- Six posts tie together the plates of a clamp's head: 9,000 a year.
- The two outer plates have their inner faces 32 mm apart, with five inner plates, or two and a cylinder flange, between them. The screws must squeeze this stack tight.
- An M5 × 16 countersunk screw enters at each end. It reaches 8.3 mm past the inner face of the plate at the neck and 10.3 mm at the head.
- Holes along the way are 10.2 mm. At two places they are reamed to 10.03 mm, and there the posts also locate the cylinder.
- Those two share the cylinder's thrust, 1,434 N at 8 bar, between two guide plates.
- Inside a greased, closed head.

At 9,000 a year and with little load, cutting time matters more than strength, so the post is turned from free-cutting steel. The thrust is 717 N on each locating post, carried by two sections of about 59 mm² round the thread: 6 MPa of shear.

The length is 31.6 mm, 0.4 mm less than the stack. A longer post would take the screws' pull itself and leave the plates loose.

The diameter is 10 mm, which gives 0.03 mm of play in the reamed holes. One size serves all six places, so none can be mixed up at assembly.

A 4.2 mm hole goes right through and is tapped M5 for 12 mm from each end, more than the longest screw needs. Both ends have a 0.5 mm chamfer to find their way through the plates.

The model, in CadQuery:

```python
"""Post."""

import cadquery as cq

LEAD_IN = 0.5
TAP_DRILL = {3: 2.5, 5: 4.2, 6: 5, 8: 6.8, 10: 8.5}
POST_D = 10
POST_L = 31.6
POST_THREAD = 5
POST_TAPPED = 12


def make_pin(d, length):
    return (
        cq.Workplane("XY")
        .circle(d / 2)
        .extrude(length / 2, both=True)
        .edges("%CIRCLE")
        .chamfer(LEAD_IN)
    )


post = make_pin(POST_D, POST_L).faces(">Z").workplane().hole(TAP_DRILL[POST_THREAD])
for end in (">Z", "<Z"):
    post = post.faces(end).workplane().hole(POST_THREAD, POST_TAPPED)

result = post
```
